- Twelve M8 cap screws hold a cast aluminium link to the output of a robot joint. This part protects the casting under their heads.
- Screws: on radius 50 mm, every 30°, starting at 15°. Heads Ø13; each is tightened to 25 kN.
- Casting: a milled seat from Ø70 to Ø119, with Ø9 holes; the aluminium yields near 200 MPa.
- The joint passes 918 N m at its peak, by friction between link and output.
- On one of the two joints it is fitted overhead, by feel, through a hole in the base.
- Inside the sealed joint; dry, but stored and handled bare.
- Two per robot, 300 a year.

An M8 head over a 9 mm hole bears on 69 mm², so 25 kN makes 360 MPa. The casting would creep and the screws would lose the grip that carries the torque.

A 3 mm plate spreads each load to a circle of about 17.4 mm, the full width of the ring's flat face, and the pressure falls to about 144 MPa. The plate itself must not dent, so it is wear steel of 450 HB, cut by laser with its holes.

One ring replaces twelve loose washers, which nobody could keep in place overhead. It measures 118 mm outside and 82 mm inside. That leaves 4.5 mm of steel on both sides of every hole, and the heads sit wholly on it.

Steel this hard can crack from hydrogen taken up in electroplating. Zinc flake protects it without that risk.

The square edges that the laser leaves would cut the fingers that feel for the ring's place, and a burr underneath would hold it off its seat. So both rims are broken by 0.3 mm on both faces and the holes are deburred, all ahead of the coating.

The model, in build123d:

```python
"""Large clamp ring."""

import math
from types import SimpleNamespace as Sizes
from build123d import *

SHOULDER_HEIGHT, SHOULDER_AHEAD = 478, 50
UPPER_ARM_LENGTH = 500
FOREARM_ASIDE, FOREARM_LENGTH = 50, 550
BENCH_T = 12  # of the user's steel plate, which the floor bolts go into
POSE = (-70, 9, 115, 0, 56, -6)  # degrees from the upright zero position
SEAM = 1.5  # gap between two links
BASE_PROFILE = [(128, 0), (122.5, 200), (121.5, 203), (117.5, 207), (117, 235)]
BASE_HEIGHT = BASE_PROFILE[-1][1]
SHOULDER_FACE = 161
NECK_FACE = 165
LARGE = Sizes(name="Large", size=45, ratio=80, rated=407, peak=918, rpm=3800, flange=195, flange_t=16, circle=90, count=18, m=6, screw=25, stop_screw=35, pin=8, body=160, depth=44,
              out_z=32, out_d=134, out_circle=50, out_m=8, out_screw=30, floor=12, eye=70, length=85, bore=52, shaft=62, in_d=70, in_circle=30.5, in_m=4,
              stator=130, stack=30, winding=8, gap=100, rotor=84, slots=24, torque=7.5, bearing=(80, 100, 10), cup=70, case_m=5, case_screw=70,
              brake=134, brake_t=22, brake_circle=61, brake_m=5, brake_screw=30, holds=10, seal=(210, 8), tube=(49, 45), board_angle=0,
              stop_t=18, rise=12, track_wall=13, buffer=(14, 1.5, 40), buffer_circle=88)
MEDIUM = Sizes(name="Medium", size=32, ratio=100, rated=178, peak=433, rpm=4800, flange=147, flange_t=11, circle=66, count=12, m=5, screw=20, stop_screw=30, pin=6, body=115, depth=32.5,
               out_z=25, out_d=97, out_circle=36, out_m=5, out_screw=25, floor=11, eye=54, length=65.5, bore=36, shaft=44, in_d=54, in_circle=22.5, in_m=4,
               stator=100, stack=15, winding=6, gap=75, rotor=62, slots=24, torque=2.4, bearing=(60, 78, 10), cup=53, case_m=4, case_screw=50,
               brake=98, brake_t=16, brake_circle=44.5, brake_m=4, brake_screw=25, holds=3, seal=(160, 7), tube=(34, 31), board_angle=0,
               stop_t=14, rise=8, track_wall=9, buffer=(10, 1.2, 25), buffer_circle=65)
SMALL = Sizes(name="Small", size=25, ratio=50, rated=51, peak=127, rpm=5600, flange=115, flange_t=9, circle=51, count=12, m=4, screw=16, pin=4, body=90, depth=27.5,
              out_z=21, out_d=76, out_circle=28.5, out_m=4, out_screw=20, floor=10, eye=43, length=55.5, bore=29, shaft=35, in_d=42, in_circle=17.75, in_m=3,
              stator=78, stack=18, winding=5, gap=60, rotor=52, slots=18, torque=1.5, bearing=(50, 65, 7), cup=42, case_m=3, case_screw=45,
              brake=77.5, brake_t=15, brake_circle=36, brake_m=3, brake_screw=20, holds=1.5, seal=(125, 6), tube=(27, 25), board_angle=240)
PILOT = 3
PIN_FIT = 0.02  # interference of a diamond pin's shank in a casting
CLAMP_T = 3
CLAMP_EDGE = 0.3  # broken off both rims, for the fingers that feel for the ring's place
STOP_HALF = 30
STOP_DOWEL_ANGLE = 9
TRACK_CORNER = 6.2
SPIGOT_FACE = 128  # the upper arm's spigot ends inside the elbow, this far to the side of axis 1
BRAKE_ANGLES, SOCKET_ANGLE, POST_ANGLE = (70, 185, 290), 120, 230
BOARD_R = (25.2, 44.5)
BOARD_CIRCLE = 41.5
BOARD_HOLE_ANGLE = 55
BOARD_LIFT = 5
CLEARANCE = {2: 2.4, 2.5: 2.9, 3: 3.4, 4: 4.5, 5: 5.5, 6: 6.6, 8: 9, 12: 13.5}
SHOULDER = Pos(0, 0, BENCH_T)
BASE = SHOULDER * Rot(0, 0, 180 - POSE[0])
UPPER = SHOULDER * Pos(-SHOULDER_AHEAD, 0, SHOULDER_HEIGHT) * Rot(0, -POSE[1], 0)
ELBOW = UPPER * Pos(0, 0, UPPER_ARM_LENGTH) * Rot(0, -POSE[2], 0)
WRIST = ELBOW * Pos(0, -FOREARM_ASIDE, FOREARM_LENGTH) * Rot(0, 0, POSE[3])
HERE = Location()
DOWN = Rot(180, 0, 0)
TO_Y = Rot(-90, 0, 0)
FROM_Y = Rot(90, 0, 0)
CUT = Mode.SUBTRACT


def polar(radius, angle):
    return radius * math.cos(math.radians(angle)), radius * math.sin(math.radians(angle))


def circle_of(radius, count, z=0, start=0):
    return [Pos(*polar(radius, start + 360 * k / count), z) for k in range(count)]


def places(points, z=0, at=HERE):
    return [at * Pos(x, y, z) for x, y in points]


def revolved(points, at=HERE):
    """A half section of (radius, z) points revolved about z."""
    return Solid.revolve(Face(Wire.make_polygon([(r, 0, z) for r, z in points])), 360, Axis.Z).moved(at)


def rod(d, z0, z1, at=HERE, bore=0, edge=0):
    """A cylinder or tube along z, its outer edges chamfered."""
    r, (z0, z1) = d / 2, sorted((z0, z1))
    skin = [(r - edge, z0), (r, z0 + edge), (r, z1 - edge), (r - edge, z1)] if edge else [(r, z0), (r, z1)]
    return revolved([(bore / 2, z0), *skin, (bore / 2, z1)], at)


def drill(spots, d, depth):
    add([rod(d, -depth, 0, at) for at in spots], mode=CUT)


BOARD_HOLES = [polar(BOARD_CIRCLE, side * BOARD_HOLE_ANGLE) for side in (1, -1)]
for drive in (LARGE, MEDIUM, SMALL):
    drive.in_z = drive.out_z + 1 - drive.length
    drive.stack_top = -drive.depth - 3 - drive.winding
    drive.stack_z = drive.stack_top - drive.stack
    drive.wall_z = drive.stack_z - drive.winding - 2
    drive.back = drive.wall_z - drive.bearing[2]
    drive.brake_z = drive.back - drive.brake_t
    drive.end = drive.brake_z - 1.5
    drive.tube_end = drive.brake_z - 11
    drive.tail = drive.cup + 3.6
    drive.collar = drive.eye + 6
    drive.grip = drive.flange_t - drive.m - 0.5
    drive.roof = drive.out_z - PILOT
    drive.room = drive.seal[0] - 3
    drive.o_ring = drive.flange - 6
    drive.clamp_d = 2 * (drive.out_circle + drive.out_m + 1)
    drive.out_thread = drive.out_screw - drive.floor - CLAMP_T + 2
    drive.top = drive.out_z + drive.floor
    drive.case_circle = (drive.stator + drive.body) / 4
    drive.flange_holes = circle_of(drive.circle, drive.count)
    drive.out_screws = circle_of(drive.out_circle, 12, drive.top, 15)
    drive.pin_angle = 180 + 180 / drive.count
    drive.flange_pin = Pos(*polar(drive.circle - 1.5, drive.pin_angle))
    drive.out_pin = Pos(drive.out_circle, 0, drive.out_z)
    drive.pin_seat = drive.pin - PIN_FIT
    drive.stop_pins = [Pos(*polar(drive.circle, side * STOP_DOWEL_ANGLE)) for side in (1, -1)]
    drive.rotor_screws = [at * DOWN for at in circle_of(drive.in_circle, 6, drive.in_z - drive.in_m - 1)]
    drive.case_screws = [at * DOWN for at in circle_of(drive.case_circle, 6, drive.back, 30)]
    drive.brake_screws = [Pos(*polar(drive.brake_circle, a), drive.brake_z) * DOWN for a in BRAKE_ANGLES]
    drive.socket = Rot(0, 0, SOCKET_ANGLE) * Pos(drive.stator / 2 + 0.3, 0, drive.back) * DOWN
    drive.lead = Rot(0, 0, SOCKET_ANGLE) * Pos(drive.stator / 2 - 3.3, 0)
    drive.board = Pos(0, 0, drive.brake_z - BOARD_LIFT) * Rot(0, 0, drive.board_angle) * DOWN
    drive.on_brake = drive.brake > 2 * BOARD_R[1]  # else the board stands on the motor housing
    drive.lift = BOARD_LIFT if drive.on_brake else BOARD_LIFT + drive.brake_t
    drive.standoffs = places(BOARD_HOLES, -drive.lift, drive.board)
    drive.post = Pos(*polar(drive.brake_circle - 1, POST_ANGLE), drive.brake_z) * DOWN
for drive in (LARGE, MEDIUM):
    drive.stop_seat = Pos(drive.circle, 0, drive.m - 0.5)
    drive.dog_tip = drive.flange_t + drive.stop_t + 1
    drive.dog_root = drive.dog_tip + drive.rise
    drive.track = (drive.body / 2 - TRACK_CORNER, drive.flange / 2)
    drive.buffers = [Rot(0, 0, side * STOP_HALF) * Pos(drive.buffer_circle, -side * drive.buffer[2] / 2, drive.stop_t / 2) * turn for side, turn in ((-1, FROM_Y), (1, TO_Y))]
SEAT_1, SEAT_2 = Pos(0, 0, BASE_HEIGHT + SEAM) * DOWN * Rot(0, 0, 210), Pos(-SHOULDER_AHEAD, -SHOULDER_FACE, SHOULDER_HEIGHT) * FROM_Y * Rot(0, 0, 90)
SEAT_3, SEAT_4 = Pos(0, -SPIGOT_FACE, UPPER_ARM_LENGTH) * TO_Y * Rot(0, 0, -150), Pos(0, -FOREARM_ASIDE, NECK_FACE) * Rot(0, 0, -90)
OUT_1, OUT_2 = SEAT_1, Pos(0, -SHOULDER_FACE, 0) * FROM_Y * Rot(0, 0, 90)
OUT_3, OUT_4 = Pos(0, -SPIGOT_FACE, 0) * TO_Y * Rot(0, 0, -90), Pos(0, 0, NECK_FACE - FOREARM_LENGTH)
STOPS = ((80, 280), (-80, 40), (-60, 60), ())  # angles of the blocks on each axis
LARGE.stops, MEDIUM.stops, SMALL.stops = sorted({angle % 360 for angle in STOPS[0] + STOPS[1]}), STOPS[2], STOPS[3]


def up(z):
    return Pos(0, 0, z)


LARGE.seats, MEDIUM.seats, SMALL.seats = [SHOULDER * SEAT_1, SHOULDER * SEAT_2], [UPPER * SEAT_3], [ELBOW * SEAT_4]
LARGE.outs, MEDIUM.outs, SMALL.outs = [BASE * OUT_1, UPPER * OUT_2], [ELBOW * OUT_3], [WRIST * OUT_4]
DRIVES = [(d, seat, out) for d in (LARGE, MEDIUM, SMALL) for seat, out in zip(d.seats, d.outs)]
BLOCKS = [[seat * Rot(0, 0, angle) * up(d.flange_t) for angle in stops] for (d, seat, out), stops in zip(DRIVES, STOPS)]
LARGE.blocks, MEDIUM.blocks = BLOCKS[0] + BLOCKS[1], BLOCKS[2]
d = LARGE

with BuildPart() as ring:
    add(rod(d.clamp_d, 0, CLAMP_T, bore=4 * d.out_circle - d.clamp_d))
    chamfer(ring.edges().filter_by(GeomType.CIRCLE), CLAMP_EDGE)
    drill(circle_of(d.out_circle, 12, CLAMP_T, 15), CLEARANCE[d.out_m], CLAMP_T)  # deburred on both faces, ahead of the coating

result = ring.part
```
